- Holds the one-sided axle of a wheelchair's left drive wheel and ties it to two frame tubes.
- Datum: axle centre, in the frame's mid-plane; x outward, y back, z up.
- Axle: 16 mm with flats 13 mm apart, facing fore and aft. Its torque plate seats at x 16, with an M4 screw at z 30. A 30 mm washer clamps from inboard.
- Rear post: oval, x ±10, 30 mm deep, ending at y −81, z 80.
- Outer tube: 25 mm, upright, ending at x 62, y −15, z 140.5.
- Tyre: 203 mm diameter, x 25 to 75.
- Brake shoe: M6 pivot along x at y −28, z 114.5; upright M6 cable adjuster at x 40.6, y −68.
- Kerb step: M5 bolts at z 50.5, y −37 and 13.
- Load: 700 N upward at x 50, doubled by kerbs; 24 N·m about the axle.
- 5,000 a year, outdoors.

One tube stands inboard of the wheel and the other above it, and one plate can reach both. It runs up inboard of the tyre, bends once and passes over the tyre as a shelf to the outer tube. The shelf's underside clears the tyre by 33 mm, which leaves room for the brake shoe.

The plate is 6 mm. The wheel's load lies 37 mm outside its middle, which makes 26 N·m. Just above the clamped washer the leg is 65 mm wide, so it bears 66 MPa, or about 130 over a kerb.

It is blanked and bent in 6061-T4, which bends more readily than T6 and hardens when the welded frame is aged. The 9 mm inner radius is tight for 6 mm plate, so the bend must be tested for cracks. The axle's hole has the same two flats, so the plate shares the motor's reaction. The brake's holes are drilled after bending, and the adjuster's is tapped.

CAD program (CadQuery, mm):

```python
"""Left dropout. Holds the motor's axle. Its shelf reaches over the tyre to the foot of the outer tube.

Here y runs back from the caster's swivel and z up from the floor: the axle's centre lies at y 560, z 101.5.
"""

import cadquery as cq

TRAIL, WHEELBASE = 50, 510
WHEEL_D = 203
AXLE_Y, AXLE_Z = TRAIL + WHEELBASE, WHEEL_D / 2
LEG_Y = AXLE_Y - 15
OVAL_W = 20
DROPOUT_T, DROPOUT_R, DROPOUT_TOP, DROPOUT_BOSS_R = 6, 9, 242, 25
DROPOUT_Y, DROPOUT_KNEE_Z, DROPOUT_REACH, SHELF_REAR_Y = (AXLE_Y - 96, AXLE_Y + 22), 172, 80, AXLE_Y + 6
DROPOUT_X = OVAL_W / 2 + DROPOUT_T
NYLON_T = 1.6
AXLE_D = 16
AXLE_AF = 13
TORQUE_ARM = 30
SHOE_L = 46
SHOE_PIVOT = (AXLE_Y - 28, 216)
SHOE_ARM = 40
SHOE_X = DROPOUT_X + NYLON_T
SHOE_CABLE = (SHOE_X + SHOE_L / 2, SHOE_PIVOT[0] - SHOE_ARM)
STEP_CELL = 25
STEP_H = 26
STEP_Y = AXLE_Y + 38
STEP_Z = 152
STEP_BOLTS = (-3 * STEP_CELL, -STEP_CELL)


def outline(corners, plane, depth):
    """A block with a closed outline; a third number rounds that corner."""
    block = cq.Workplane(plane).polyline([c[:2] for c in corners]).close().extrude(depth)
    for u, v, r in (c for c in corners if len(c) > 2):
        middle = block.plane.toWorldCoords((u, v, depth / 2)).toTuple()
        block = block.edges(cq.selectors.NearestToPointSelector(middle)).fillet(r)
    return block


def keyed_hole():
    """Takes the two flats of the motor's axle."""
    centre = (0, AXLE_Y, AXLE_Z)
    flats = cq.Workplane("YZ", origin=centre).rect(AXLE_AF + 0.2, 2 * AXLE_D).extrude(DROPOUT_X)
    return cq.Workplane("YZ", origin=centre).circle(AXLE_D / 2 + 0.1).extrude(DROPOUT_X).intersect(flats)


front, rear = DROPOUT_Y
bend_x, bend_z = DROPOUT_X + DROPOUT_R, DROPOUT_TOP - DROPOUT_T - DROPOUT_R
plate = (
    cq.Workplane("XZ", origin=(0, front, 0))
    .moveTo(OVAL_W / 2, AXLE_Z - 40)
    .lineTo(OVAL_W / 2, bend_z)
    .tangentArcPoint((bend_x, DROPOUT_TOP), relative=False)
    .lineTo(DROPOUT_REACH, DROPOUT_TOP)
    .lineTo(DROPOUT_REACH, DROPOUT_TOP - DROPOUT_T)
    .lineTo(bend_x, DROPOUT_TOP - DROPOUT_T)
    .tangentArcPoint((DROPOUT_X, bend_z), relative=False)
    .lineTo(DROPOUT_X, AXLE_Z - 40)
    .close()
    .extrude(front - rear)
)

leg = [(front, DROPOUT_TOP), (front, DROPOUT_KNEE_Z, 10), (rear, AXLE_Z - 2 * DROPOUT_BOSS_R - 4, DROPOUT_BOSS_R - 3), (rear, STEP_Z + STEP_H / 2, 20),
       (SHELF_REAR_Y, SHOE_PIVOT[1] - 10, 20), (SHELF_REAR_Y, DROPOUT_TOP)]
plate = plate.intersect(outline(leg, "YZ", DROPOUT_REACH))
plan = [(0, front), (54, front, 8), (54, LEG_Y - 58, 20), (DROPOUT_REACH, LEG_Y - 32, 12), (DROPOUT_REACH, SHELF_REAR_Y, 20), (DROPOUT_X, SHELF_REAR_Y), (DROPOUT_X, rear), (0, rear)]
plate = plate.intersect(outline(plan, "XY", DROPOUT_TOP))
plate = plate.cut(keyed_hole())

# For the torque arm, the step's bolts and the brake's shoe.
holes = [(AXLE_Y, AXLE_Z + TORQUE_ARM, 4.9), *((STEP_Y + y, STEP_Z, 5.5) for y in STEP_BOLTS), (*SHOE_PIVOT, 6.2)]
for y, z, d in holes:
    plate = plate.cut(cq.Workplane("YZ", origin=(0, y, z)).circle(d / 2).extrude(DROPOUT_X))

# For the brake's adjuster; the thread is plain, at its major diameter.
plate = plate.cut(cq.Workplane("XY", origin=(*SHOE_CABLE, DROPOUT_TOP)).circle(6 / 2).extrude(-DROPOUT_T))

result = plate
```
